Two arms reach out of a robot's cabinet and carry a shelf. This part ties their tips together and holds a distance sensor that looks forward. Datum: midway between the arms, level with their undersides.

- The arms are 18 mm thick and 41 mm high, with inner faces at ±99 mm. Each has two 4.5 mm holes from the outside, 8 and 21 mm up and 5 mm behind its tip.
- The shelf's underside lies 53 mm up.
- Sensor: thread M18 x 1, axis in the middle, 22 mm up.
- A safety strip is stuck to the rear face, along the lower edge. It is 174 mm long and needs a flat 9 mm high.
- If the trays stand over one arm, 125 N passes to the other.
- People see and touch this part. 60 a year.

A flat bar between the arms does all of this, so it is cut by laser from 10 mm 6061 plate and anodised black.

At its ends the bar is 26 mm high, enough for two M4 threads 13 mm apart in each end face. Bending there is 125 N x 99 mm on 10 x 26 mm, or 11 MPa.

That height is too little for the sensor. Its hole reaches 31 mm above the arms' undersides, and the bar's ends stop at 28. So the middle 124 mm rises to 44 mm, which leaves 13 mm of metal over the hole and 9 mm of air below the shelf. The steps have 5 mm radii.

The lower edge lies 2 mm above the arms' undersides. From there to the hole is 11 mm, of which the strip needs 9 mm flat.

People touch the bar, and the laser leaves the outer edges of its front and rear faces sharp. So they are broken by 0.5 mm before anodising. The strip is stuck on above the break, where 10.5 mm of flat face is left for it.

CAD program (CadQuery, mm):

```python
"""Crossbar. The arms' undersides lie at z = 785 and their tips at y = -504; the front is toward -y."""

import cadquery as cq

SLOT_X = 108
BRACKET_T = 18
BRACKET_TIP = -504
BRACKET_LOW = 785
BAR_T, BAR_SCREWS, SENSOR_Z = 10, (793, 806), 807
EDGE_BREAK = 0.5  # people touch the bar
PITCH = {2: 0.4, 3: 0.5, 4: 0.7, 5: 0.8, 6: 1, 8: 1.25, 10: 1.5, 12: 1.75}
SIDES = (1, -1)


def tapped(side, m, depth):
    """A blind thread, with its core hole two pitches deeper."""
    spots = cq.Workplane("YZ", origin=(side * BAR_L / 2, BRACKET_TIP + BAR_T / 2, 0)).pushPoints(
        [(0, z) for z in BAR_SCREWS]
    )
    thread = spots.circle(m / 2).extrude(-side * depth, combine=False)
    core = spots.circle((m - PITCH[m]) / 2).extrude(-side * (depth + 2 * PITCH[m]), combine=False)
    return thread.union(core)


BAR_L = 2 * SLOT_X - BRACKET_T

half = [(BAR_L / 2, BRACKET_LOW + 2), (BAR_L / 2, 813), (62, 813), (62, 829)]
bar = (
    cq.Workplane("XZ", origin=(0, BRACKET_TIP + BAR_T, 0))
    .polyline(half + [(-x, z) for x, z in half[::-1]])
    .close()
    .extrude(BAR_T)
    .edges("|Y")
    .filter(lambda e: abs(abs(e.Center().x) - 62) < 0.01)
    .fillet(5)
    .faces("|Y")
    .edges()
    .chamfer(EDGE_BREAK)
)
bar = bar.cut(cq.Workplane("XZ", origin=(0, BRACKET_TIP, SENSOR_Z)).circle(18 / 2).extrude(-BAR_T))
for s in SIDES:
    bar = bar.cut(tapped(s, 4, 9))

result = bar
```
